The valve block shares 6 bar air between three valves inside a sealed, wedge-shaped robot tool. Datum: centre of the tool's top face; x across, y rear, z up.

- Two gripper valves at x = ±17, 10 wide, 38 long, 20 high. Ports 3 mm: supply y = 0, outlets ±5.5, exhausts ±11. M2 screws at y = ±16.
- Jet valve at x = 0, 15 wide: supply y = 0, outlet y = −5.5. M2 screws at (−5.5, 9) and (5.5, −9).
- Ceiling z = −2.5.
- Gripper ports: 3 mm, y = ±5.5, in two inner walls at 45°, 42 mm from (0, −15). M3 screws at y = ±14 pull the block on.
- M8 x 1 bushes at x = 0: jet (y = −9) and exhaust (y = 18.5) from below, seated at z = −55; inlet from the rear at z = −33, seated at y = 29.
- It slides in from the rear with its seals fitted.
- 300 a year.

Twelve valve ports have to reach seven openings through straight drillings only. The block is milled from 6061 and drilled from each side.

The valves stand on a flat deck at z = −26, which leaves room for their screw heads. One supply gallery crosses at z = −33 and meets the inlet. Two exhaust galleries run lengthwise at z = −42, under the valves, and a cross-drilling joins them above the exhaust bush. M5 threads at the four open ends take plugs.

Two arms end in 45° pads that match the walls, so the screws seat the block in a vee. From each pad port a hole runs square to the pad and meets the drop from the valve's outlet, with 3.6 mm of metal to the exhaust gallery. The ring seats there are 5.9 mm wide for rings of 6, so they grip the rings while the block slides in. Slots and a stepped underside take out weight.

The model, in CadQuery:

```python
"""Manifold."""

import math
import cadquery as cq

PITCH = {2: 0.4, 3: 0.5, 4: 0.7, 5: 0.8, 6: 1}
TAP_RUN_OUT = 1.6
PORT_SEAT_DEPTH = 0.8
HELD_SEAT_D = 5.9  # grips an O-ring 4 x 1 by its rim, where a joint is closed blind
FINE_GROOVE_DEPTH = 0.8
BODY_W = 115
BODY_L = 68
TOOL_ANGLE, CROSSING, FACE_DISTANCE = 45, 15, 48  # the tool axes cross below the top; the faces lie this far out along them
FACE_WALL = 6
VALVE_PITCH = 5.5  # from port to port
FACE_PORTS, PORT_D = [(0, -VALVE_PITCH), (0, VALVE_PITCH)], 3
MANIFOLD_SCREWS = [(0, -14), (0, 14)]
BLOW_Y = -9
EXHAUST_Y, INLET_Z = 18.5, -33
DECK_Z, DECK_W, DECK_T, DECK_L = -26, 46, 11, 38
ARM_W, ARM_R = 10, 5.25
BELLY_Z, SPINE_Z, SPINE_W, SPINE_END = -48, -55, 13, 29
SLOT_W = 6.5
VALVE_X, GALLERY_D, INLET_D, EXHAUST_Z, CROSS_Y, PAD_THREAD = 17, 4, 5, -42, 22.5, 7
PLUG_THREAD = 5.2
PLUG_WELL_D = 6
BUSH_THREAD = 8
BUSH_PITCH = 1
BUSH_SEAT_D, BUSH_PORT_DEPTH, CHAMBER_DEPTH = 10.2, 12, 14.5
VALVE_SCREWS, BLOW_VALVE_SCREWS, VALVE_THREAD = [(0, -16), (0, 16)], [(-5.5, 9), (5.5, -9)], 5.6
SIN = math.sin(math.radians(TOOL_ANGLE))


def slope_x(z, inset=0):
    return (FACE_DISTANCE - inset) / SIN + CROSSING + z


def mirrored(corners):
    """A closed outline's points; the corners are its right half."""
    return corners + [(-x, y) for x, y in reversed(corners)]


def drilled(places, d, depth):
    """Holes into the work; the places' z points out of it."""
    return places.circle(d / 2).extrude(-depth)


def gallery(places, d, depth, angle=140):
    """An air way, ending in the drill's point."""
    point = d / 2 / math.tan(math.radians(angle / 2))
    drill = (
        cq.Workplane("XZ")
        .polyline([(0, 0), (d / 2, 0), (d / 2, -depth), (0, -depth - point)])
        .close()
        .revolve(360, (0, 0), (0, 1))
        .val()
    )
    return places.eachpoint(lambda loc: drill.moved(loc), True)


def tapped(places, d, depth, pitch=None):
    pitch = pitch or PITCH[d]
    return drilled(places, d, depth).union(drilled(places, d - pitch, depth + TAP_RUN_OUT * pitch))


def manifold_deck():
    """Deck, two arms whose pads bear on the slopes, and the spine's depth."""
    pad_x, pad_z = (FACE_DISTANCE - FACE_WALL) * SIN, -CROSSING - (FACE_DISTANCE - FACE_WALL) * SIN
    tip_x, tip_z = pad_x + ARM_W / 2 * SIN, pad_z + ARM_W / 2 * SIN
    corners = [
        (DECK_W / 2, DECK_Z),
        (DECK_W / 2, tip_z + tip_x - DECK_W / 2),
        (tip_x, tip_z),
        (slope_x(SPINE_Z, FACE_WALL), SPINE_Z),
    ]
    return (
        cq.Workplane("XZ")
        .polyline(mirrored(corners))
        .close()
        .extrude(DECK_L / 2, both=True)
        .edges("|Y")
        .edges(">>Z[-2]")
        .fillet(ARM_R)
    )


def manifold_tail():
    shoulder_z = DECK_Z - DECK_T
    corners = [(SPINE_W / 2, DECK_Z), (SPINE_W / 2, shoulder_z), (DECK_W / 2, shoulder_z), (DECK_W / 2, SPINE_Z)]
    return (
        cq.Workplane("XZ", origin=(0, SPINE_END, 0))
        .polyline(mirrored(corners))
        .close()
        .extrude(SPINE_END - DECK_L / 2)
        .edges("|Y")
        .edges(cq.selectors.BoxSelector((-SPINE_W, 0, shoulder_z - 1), (SPINE_W, SPINE_END, shoulder_z + 1)))
        .fillet(ARM_R)
    )


def lightening_slot(side):
    return (
        cq.Workplane("XY", origin=(side * (SPINE_W + SLOT_W) / 2, -SLOT_W / 2, BELLY_Z))
        .slot2D(DECK_L + SLOT_W, SLOT_W, 90)
        .extrude(DECK_Z - DECK_T - BELLY_Z)
    )


def manifold_pad(side):
    return (
        cq.Workplane("XY", origin=(0, 0, -CROSSING))
        .transformed(rotate=(0, side * (180 - TOOL_ANGLE), 0))
        .workplane(offset=FACE_DISTANCE - FACE_WALL)
    )


EXHAUST_PLUGS = cq.Workplane("XZ", origin=(0, -DECK_L / 2, 0)).pushPoints([(-VALVE_X, EXHAUST_Z), (VALVE_X, EXHAUST_Z)])
SUPPLY_PLUG = cq.Workplane("YZ", origin=(DECK_W / 2, 0, INLET_Z))
CROSS_PLUG = cq.Workplane("YZ", origin=(DECK_W / 2, CROSS_Y, EXHAUST_Z))
BLOW_PORT = cq.Workplane("YX", origin=(0, BLOW_Y, SPINE_Z))
EXHAUST_PORT = cq.Workplane("YX", origin=(0, EXHAUST_Y, SPINE_Z))
INLET_PORT = cq.Workplane("ZX", origin=(0, SPINE_END, INLET_Z))
DECK = cq.Workplane("XY", origin=(0, 0, DECK_Z))
FEED_DEPTH, EXHAUST_DEPTH, CROSS_DEPTH = FACE_DISTANCE - FACE_WALL - VALVE_X / SIN + 1, DECK_L / 2 + CROSS_Y, DECK_W / 2 + VALVE_X + 1
VALVE_MOUNTS = [(side * VALVE_X + x, y) for side in (-1, 1) for x, y in VALVE_SCREWS] + BLOW_VALVE_SCREWS
DROPS = [  # from the valves' ports down to the galleries: places, diameter, depth
    ([(x, 0) for x in (-VALVE_X, VALVE_X)], PORT_D, DECK_Z - INLET_Z),
    ([(x, y) for x in (-VALVE_X, VALVE_X) for _, y in FACE_PORTS], PORT_D, DECK_Z + CROSSING + VALVE_X + 0.5),
    ([(x, k * VALVE_PITCH) for x in (-VALVE_X, VALVE_X) for k in (-2, 2)], PORT_D, DECK_Z - EXHAUST_Z),
    ([(0, 0)], GALLERY_D, DECK_Z - INLET_Z),
    ([(0, -VALVE_PITCH)], GALLERY_D, DECK_Z - EXHAUST_Z + 1.5),
]

manifold = manifold_deck().union(manifold_tail())
for side in (-1, 1):
    beside_spine = cq.Workplane("XY", origin=(side * (SPINE_W + BODY_W / 2) / 2, 0, SPINE_Z)).box(
        BODY_W / 2, BODY_L, BELLY_Z - SPINE_Z, centered=(True, True, False)
    )
    manifold = manifold.cut(beside_spine).cut(lightening_slot(side))
    ports = manifold_pad(side).pushPoints(FACE_PORTS)
    manifold = manifold.cut(drilled(ports, PORT_D, FEED_DEPTH)).cut(drilled(ports, HELD_SEAT_D, PORT_SEAT_DEPTH))
    manifold = manifold.cut(tapped(manifold_pad(side).pushPoints(MANIFOLD_SCREWS), 3, PAD_THREAD))
for port in (BLOW_PORT, EXHAUST_PORT, INLET_PORT):
    manifold = manifold.cut(tapped(port, BUSH_THREAD, BUSH_PORT_DEPTH, BUSH_PITCH))
    manifold = manifold.cut(drilled(port, BUSH_SEAT_D, FINE_GROOVE_DEPTH))
for port in (BLOW_PORT, EXHAUST_PORT):
    manifold = manifold.cut(drilled(port, BUSH_THREAD - BUSH_PITCH, CHAMBER_DEPTH))
manifold = manifold.cut(drilled(INLET_PORT, INLET_D, SPINE_END))
manifold = manifold.cut(gallery(EXHAUST_PLUGS, GALLERY_D, EXHAUST_DEPTH))
for plug in (SUPPLY_PLUG, CROSS_PLUG):
    manifold = manifold.cut(gallery(plug, GALLERY_D, CROSS_DEPTH))
manifold = manifold.cut(SUPPLY_PLUG.circle(PLUG_WELL_D / 2).extrude(ARM_W))
for plug in (EXHAUST_PLUGS, SUPPLY_PLUG, CROSS_PLUG):
    manifold = manifold.cut(tapped(plug, 5, PLUG_THREAD))
for places, d, depth in DROPS:
    manifold = manifold.cut(drilled(DECK.pushPoints(places), d, depth))
manifold = manifold.cut(tapped(DECK.pushPoints(VALVE_MOUNTS), 2, VALVE_THREAD))

result = manifold
```
